- Insulates the side of a round stainless tank that runs from -10 to +80 °C, inside a ventilated cabinet at room temperature.
- Sizes are from the tank's axis and the top of its floor plate.
- Tank wall: 170 mm outside diameter, 165 mm high, between the projecting floor plate and the rim.
- Two 9.53 mm pipes are already welded to the wall when the insulation goes on: one at 303°, 7 mm up, and one at 77°, 149.5 mm up.
- A bracket stands 96 mm from the axis at 77°.
- Heat loss through the wall should stay under 30 W with the bath at 80 °C in a 20 °C room.
- It meets dew and the odd splash of glycol, and carries no load.
- One per tank, 1,500 a year.

The pipes are in the way of a ready-made ring, so the jacket is a flat strip wound round the tank and glued. Closed-cell EPDM foam bends easily, takes 80 °C and doesn't soak up dew.

It is 10 mm thick, which leaves 1 mm to the bracket. Over 0.093 m² with 60 K across it, at 0.038 W/mK, the loss is 21 W. At -10 °C the outside can still fall below the dew point in a humid room, so some dripping has to be expected.

The strip is 165 mm high and fills the space between floor and rim. Two notches, 11 mm wide, fit round the pipes. One opens at the lower edge and is 12.5 mm deep; the other opens at the top and is 21 mm deep. Being open, they slip over pipes that are already welded. One steel-rule die cuts outline and notches in a single stroke.

CAD program (CadQuery, mm):

```python
"""Foam jacket."""

from math import cos, radians, sin
import cadquery as cq

CHASSIS_T = 1.5
DECK_Z = 288
DECK_TOP = DECK_Z + CHASSIS_T
OVERFLOW_Z = 452.5
TANK_R = 85
PLATE_T = 2
FOAM = 10
TRAY_T = 1.5
TRAY_FLOOR = DECK_TOP + TRAY_T
TANK_Z = TRAY_FLOOR + FOAM + PLATE_T
RIM_Z = 470
SHELL_TOP = RIM_Z - PLATE_T
EAR_R = 106
DRAIN_Z = 310
DRAIN_ANGLE = 303
OVERFLOW_ANGLE = 77


def polar(r, angle):
    return r * cos(radians(angle)), r * sin(radians(angle))


SHELL_H = SHELL_TOP - TANK_Z
NOTCH_W = 11
NOTCHES = [(DRAIN_ANGLE, 0, DRAIN_Z - TANK_Z + NOTCH_W / 2), (OVERFLOW_ANGLE, SHELL_H, OVERFLOW_Z - SHELL_TOP - NOTCH_W / 2)]  # angle, edge, depth

part = cq.Workplane("XY").circle(TANK_R + FOAM).circle(TANK_R).extrude(SHELL_H)
half = NOTCH_W / 2 / radians(TANK_R + FOAM / 2)
for angle, z, depth in NOTCHES:
    notch = (
        cq.Workplane("XY")
        .workplane(offset=z)
        .polyline([(0, 0), polar(EAR_R, angle - half), polar(EAR_R, angle + half)])
        .close()
        .extrude(depth)
    )
    part = part.cut(notch)

result = part
```
